- Job: upper side member of a machine cabinet. It carries a deck and a removable hood, and holds the upper pivots of side-hung doors.
- Fits between corner posts 1260 mm apart; a 60 mm post supports it midway. Outer face flush with 70 mm posts.
- Datum: front end, outer face. M5 screws enter from above at 180, 630 and 1080 mm along: the deck's 55 mm in, the hood's 18 mm in. There is no access from inside afterwards.
- M5 pivot screws enter from below, 15 mm from each end and 12 mm in.
- Top face is 340 mm above the door sill; leave at least 290 mm of opening.
- Worst load: 1000 N from a person leaning between two posts.
- Quantity: 600 a year.

Between posts the span is 600 mm, so 1000 N in its middle bends the rail with 1000 × 600/4 = 150 N m. A 70 × 40 × 3 mm tube in S235 has a section modulus of 7.8 cm³, which gives 19 MPa. It leaves a 300 mm door opening.

The tube is sawn to 1260 mm, drilled and welded in. Its inside is then closed, so the six top screws go into blind rivet nuts. Their holes are 7 mm, countersunk to 8.2 mm, which keeps the heads flush and lets the deck lie flat.

The pivot holes are 5.2 mm through the lower wall. At 15 mm from the ends, weld nuts can be placed inside before the rail goes between its posts. During welding the open holes vent the tube.

CAD program (CadQuery, mm):

```python
"""Top rail. The origin is the middle of the tube; x points to the outer face, y up and z along the rail, whose two ends are alike."""

import cadquery as cq

HALF = 1140  # half the cabinet's width
DEPTH = 1400
POST = 70
TOP_RAIL_H = 40
POST_X = HALF - POST / 2
RIVET_HOLE = 7
RIVET_HEAD = 8.2
DECK_SCREW_XS, DECK_SCREW_YS, HOOD_SCREW_X = (920, 1085), (250, 700, 1150), 1122
PIVOT_IN = 12
PIVOT_SILL = 15
SIDES = (-1, 1)


def box_tube(w, h, wall, length):
    bore = cq.Workplane("XY").box(w - 2 * wall, h - 2 * wall, length).edges("|Z").fillet(wall)
    return cq.Workplane("XY").box(w, h, length).edges("|Z").fillet(2 * wall).cut(bore)


def pivot_holes(rail, face, wall):
    """For the doors' pivots, at both ends of a rail; the spare ones vent the tube."""
    return (
        rail.copyWorkplane(cq.Workplane("XZ", origin=(0, face, 0)))
        .pushPoints([(POST / 2 - PIVOT_IN, s * (DEPTH / 2 - POST - PIVOT_SILL)) for s in SIDES])
        .hole(5.2, wall)
    )


rail = box_tube(POST, TOP_RAIL_H, 3, DEPTH - 2 * POST)
rail = (
    rail.copyWorkplane(cq.Workplane("ZX", origin=(0, TOP_RAIL_H / 2, 0)))
    .pushPoints([(y - DEPTH / 2, x - POST_X) for x in (DECK_SCREW_XS[1], HOOD_SCREW_X) for y in DECK_SCREW_YS])
    .cskHole(RIVET_HOLE, RIVET_HEAD, 90, depth=3)
)
rail = pivot_holes(rail, -TOP_RAIL_H / 2, 3)

result = rail
```
